Backbone of a prosthetic hand, between the wrist and the finger row. Datum: the wrist plate's top, z = 0; x toward the little finger, y toward the back (mm).
- The plate is 6 thick and can be drilled from below.
- A motor of 10 diameter lies across it from x = −6 to 31, axis at y = 3.9, z = 5.2. It is fitted first.
- The finger bar has a flat back at y = 10, x = −22 to 22, and an underside at z = 54.5 from x = −1.8 to 20. Its M2.5 threads are at (x, z) = (−18.5, 63), (1, 59.8), (18.5, 57). The grip, 30 N on each finger, loads it with up to 7.8 N m, tipping its top backward.
- The thumb's upper bearing bracket meets the same plane round x = −17, z = 54, with 80 N. It has two M2 threads 8.2 either side and a key 8 wide and 2 deep, with its top at z = 55, which goes in 2 above its place and drops until its underside is at z = 50.9. The leads of the bracket's two sensors pass through to the board along the key's underside, at (x, z) = (−19.7, 52.1) and (−14.3, 52.1).
- A 38 × 25 circuit board stands at y = 16, with M2 holes at (−17.9, 47.2) and (14.5, 27.8).
- The palm cover's inside is near y = −11.5 at z = 30. An M2.5 screw from the front holds it, at (x, z) = (2, 26).
- The back cover is held by three M2.5 screws from behind, at (−25.5, 61.5), (22.3, 52) and (8.25, 7).
- The thumb's leads pass through to the board at (−4.2, 57.1), in a silicone sleeve of 4.5 diameter, and the power switch's leads at (8.25, 16).
- 10 a year.

The motor is in the way of any solid foot, so the frame stands astride it. Two ribs, each 5 mm thick and 7.5 mm apart, have slots 11 mm wide that are open below and drop over the 10 mm motor. Their feet are 22 mm deep, and each takes two M2.5 screws from below, one on either side of the motor. A dowel fixes the place.

A wall 4 mm thick joins the ribs at y = 10 and spreads sideways to take the finger bar and the thumb's bracket. The bar also sits on the ribs' ends. Its 7.8 N m bends the wall just above them, so a pad makes it 6 mm thick there. The holes for the leads and a screw take up to 7.7 mm of its 27 mm width, so the pad sees 7800 / 116 = 67 MPa, a quarter of the 276 MPa at which 6061-T6 yields.

A window takes the bracket's key, so its screws needn't carry the thumb's sideways load in shear. Two posts hold the board clear of the wall.

It is milled from a solid block of 6061-T6, the ribs' profile first, then front and back.

The part in build123d (millimetres):

```python
"""Palm frame. The wrist plate's top, the brief's z = 0, lies at z = 45 here; x and y are the brief's."""

import math
from functools import cache
from build123d import *

SCREWS = {1.6: (3, 1.6, 1.5, 0.35, 1.8, 3.4), 2: (3.8, 2, 1.5, 0.4, 2.2, 4.3), 2.5: (4.5, 2.5, 2, 0.45, 2.8, 5), 3: (5.5, 3, 2.5, 0.5, 3.4, 6.2)}
RUN = 0.04
MILLED_R, SLOT_R = 1.6, 2.05
FAR = 60  # past any face of a piece
FRAME_SLEEVE = (3.5, 4.5, 6)
SLEEVE_GRIP = 0.1
DISC_Z = 36
DISC_T = 3
PLATE_Z = DISC_Z + DISC_T
PLATE_T = 6
PLATE_TOP = PLATE_Z + PLATE_T
FINGERS = {"index": (-27.75, -6, 112, 44.5), "middle": (-9.25, -3, 114, 44.5), "ring": (9.25, -4.5, 109.5, 41.5), "little": (27.75, -6, 104.5, 36.5)}
POST_H = 10
BAR_BACK = 10
BAR_SCREWS = [(-18.5, 108), (1, 104.8), (18.5, 102)]
BAR_SEAT = FINGERS["ring"][2] - POST_H
FRAME_BACK = 14
FRAME_RIBS = [(-0.5, 4.5), (12, 17)]
FRAME_MIDDLE = (FRAME_RIBS[0][1] + FRAME_RIBS[1][0]) / 2
FRAME_RIB = [(-8, PLATE_TOP), (-8, 75, 3), (-1, 86, 3), (-1, 100.2), (FRAME_BACK, 100.2), (FRAME_BACK, PLATE_TOP)]
FRAME_WALL = [(-0.5, PLATE_TOP), (17, PLATE_TOP), (17, 88, 3), (25.5, 92, 2), (25.5, 105, 2), (3, 108.5, 3), (-13, 111.5, 3), (-29, 111.5, 2), (-29, 95, 2), (-21, 89.3, 2), (-0.5, 89.3, 2)]
FRAME_LEDGE = (-3.6, 89.3)
FRAME_PAD, FRAME_PAD_R = (-12, 15, 96), 2  # thickens the wall where the knuckle bar bends it: left, right and lower edge
FRAME_WINDOW, FRAME_RIB_HOLES, FRAME_RIB_HOLE_D, FRAME_MOTOR_D = ((FRAME_MIDDLE, 61), 6, 12), [(3.5, 63), (4.5, 79)], 8, 11
FRAME_SCREWS = [(sum(rib) / 2, y) for y in (-5, 11.7) for rib in FRAME_RIBS]
FRAME_THREAD = 6
FRAME_DOWEL = (FRAME_MIDDLE, 12)
FRAME_DOWEL_HOLE = (2.53, 3)
FRAME_LEAD_HOLE, FRAME_RELIEF = (-4.2, 102.1), (-1.85, 1.45, 0.6)  # the relief under the step of the knuckle bar: from, to, depth
BOARD_AT = (-1.7, 16, 82.5)
BOARD_HOLES = [(16.2, 9.7), (-16.2, -9.7)]
BOARD_POSTS = [(BOARD_AT[0] - u, BOARD_AT[2] + v) for u, v in BOARD_HOLES]
BOARD_POST_D = 4.6
PALM_SCREW = (2, 71)
BACK_SCREWS = [(-25.5, 106.5), (22.3, 97), (FRAME_MIDDLE, 52)]
MODULE = 0.5
WORM_PD = 6
SWING_TEETH = 36
LEAD_ANGLE = math.degrees(math.asin(MODULE / WORM_PD))  # 4.8 degrees: the worm locks itself
AXIAL_MODULE = MODULE / math.cos(math.radians(LEAD_ANGLE))
SWING_CENTRES = (AXIAL_MODULE * SWING_TEETH + WORM_PD) / 2
SWING_X, SWING_Y, SWING_TILT, SWING_WORM_Z = -17, -8, 8, PLATE_TOP + 5.2
SWING_Z = SWING_WORM_Z + SWING_CENTRES * math.sin(math.radians(SWING_TILT))
SWING_WORM_Y = SWING_Y + SWING_CENTRES * math.cos(math.radians(SWING_TILT))
BRACKET_UNDER = 46.4
BRACKET_SCREWS = [(SWING_X + side * 8.2, 99.3) for side in (-1, 1)]
BRACKET_KEY = (8, 2, 100)
BRACKET_LIFT = 2


def outline(*corners):
    """A closed outline through (u, v) or (u, v, corner radius)."""
    points = [c[:2] for c in corners]
    turning = sum(a[0] * b[1] - a[1] * b[0] for a, b in zip(points, points[1:] + points[:1]))
    with BuildSketch() as flat:
        Polygon(*(points if turning > 0 else points[::-1]), align=None)
        for u, v, radius in (c for c in corners if len(c) == 3):
            fillet(flat.vertices().sort_by_distance((u, v, 0))[0], radius)
    return flat.sketch


def oblong(u0, u1, v0, v1, radius=0):
    """A rectangle by its edges."""
    with BuildSketch() as flat:
        with Locations(((u0 + u1) / 2, (v0 + v1) / 2)):
            RectangleRounded(abs(u1 - u0), abs(v1 - v0), radius) if radius else Rectangle(abs(u1 - u0), abs(v1 - v0))
    return flat.sketch


def discs(d, *centres):
    with BuildSketch() as flat:
        with Locations(*(centres or [(0, 0)])):
            Circle(d / 2)
    return flat.sketch


def along_x(sketch, x0, x1, mode=Mode.ADD):
    """Extrudes a sketch drawn as (y, z)."""
    extrude(Plane.YZ.offset(x0) * sketch, x1 - x0, dir=(1, 0, 0), mode=mode)


def along_y(sketch, y0, y1, mode=Mode.ADD):
    """Extrudes a sketch drawn as (x, z)."""
    extrude(Plane.XZ.offset(-y0) * sketch, y1 - y0, dir=(0, 1, 0), mode=mode)


def along_z(sketch, z0, z1, mode=Mode.ADD, on=Location()):
    plane = Plane(on).offset(z0)
    extrude(plane * sketch, z1 - z0, dir=plane.z_dir, mode=mode)


def bore(at, way, *steps, on=Location()):
    """A hole from a point: each step is (diameter, depth)."""
    mouth = on * Location(Plane(at, z_dir=way))
    for d, depth in steps:
        along_z(discs(d), 0, depth, Mode.SUBTRACT, mouth)


def tapped(size, depth):
    """The steps of a blind thread: the tap drill goes three pitches further."""
    pitch = SCREWS[size][3]
    return (size, depth), (size - pitch, depth + 3 * pitch)


def sunk(size, seat, depth):
    """The steps of a counterbored clearance hole."""
    return (SCREWS[size][5], seat), (SCREWS[size][4], depth)


def sleeve_hole(sleeve):
    return sleeve[1] - SLEEVE_GRIP


UP = (0, 0, 1)
FORWARD = (0, -1, 0)
BACKWARD = (0, 1, 0)
CUT = Mode.SUBTRACT
BRACKET_SILL = SWING_Z + BRACKET_UNDER / math.cos(math.radians(SWING_TILT)) - (BAR_BACK + BRACKET_KEY[1] - SWING_Y) * math.tan(math.radians(SWING_TILT))


@cache
def make_palm_frame():
    """A back wall with two ribs that straddle the swing motor and carry the knuckle bar."""
    start, end, depth = FRAME_RELIEF
    (window_x, window_z), window_w, window_h = FRAME_WINDOW
    with BuildPart() as frame:
        for x0, x1 in FRAME_RIBS:
            along_x(outline(*FRAME_RIB), x0, x1)
        along_x(oblong(FRAME_RIB[3][0], BAR_BACK, FRAME_LEDGE[1], FRAME_RIB[3][1]), FRAME_LEDGE[0], FRAME_RIBS[0][0])
        along_y(outline((start, FAR + BAR_SEAT), (start, BAR_SEAT - depth), (end, BAR_SEAT - depth), (end, BAR_SEAT), (FAR, BAR_SEAT), (FAR, FAR + BAR_SEAT)), -FAR, BAR_BACK, CUT)
        along_y(outline(*FRAME_WALL), BAR_BACK, FRAME_BACK)
        along_y(discs(BOARD_POST_D, *BOARD_POSTS), FRAME_BACK, BOARD_AT[1])
        along_y(outline(*FRAME_WALL) & oblong(*FRAME_PAD, FAR + BAR_SEAT, FRAME_PAD_R), FRAME_BACK, BOARD_AT[1])
        along_y(oblong(window_x - window_w / 2, window_x + window_w / 2, window_z - window_h / 2, window_z + window_h / 2, 2.5), BAR_BACK, FRAME_BACK, CUT)
        along_x(discs(FRAME_RIB_HOLE_D, *FRAME_RIB_HOLES), -FAR, FAR, CUT)
        along_x(discs(FRAME_MOTOR_D, (SWING_WORM_Y, SWING_WORM_Z)), -FAR, FAR, CUT)
        along_x(oblong(SWING_WORM_Y - FRAME_MOTOR_D / 2, SWING_WORM_Y + FRAME_MOTOR_D / 2, PLATE_Z, SWING_WORM_Z), -FAR, FAR, CUT)
        for x, y in FRAME_SCREWS:
            bore((x, y, PLATE_TOP), UP, *tapped(2.5, FRAME_THREAD))
        bore((*FRAME_DOWEL, PLATE_TOP), UP, FRAME_DOWEL_HOLE)
        bore((PALM_SCREW[0], FRAME_RIB[0][0], PALM_SCREW[1]), BACKWARD, *tapped(2.5, 6.5))
        for size, places in ((2.5, BAR_SCREWS), (2, BRACKET_SCREWS)):
            for x, z in places:
                bore((x, BOARD_AT[1], z), FORWARD, *sunk(size, BOARD_AT[1] - FRAME_BACK + size, BOARD_AT[1] - BAR_BACK))
        for x, z in BACK_SCREWS:
            bore((x, FRAME_BACK, z), FORWARD, (2.5, FRAME_BACK - BAR_BACK))
        for x, z in BOARD_POSTS:
            bore((x, BOARD_AT[1], z), FORWARD, *tapped(2, 4))
        along_y(discs(sleeve_hole(FRAME_SLEEVE), FRAME_LEAD_HOLE), BAR_BACK, BOARD_AT[1], CUT)
        half = (BRACKET_KEY[0] + RUN) / 2
        along_y(oblong(SWING_X - half, SWING_X + half, BRACKET_SILL, BRACKET_KEY[2] + BRACKET_LIFT + SLOT_R, MILLED_R), BAR_BACK, FRAME_BACK, CUT)
    return frame.part


result = make_palm_frame()
```
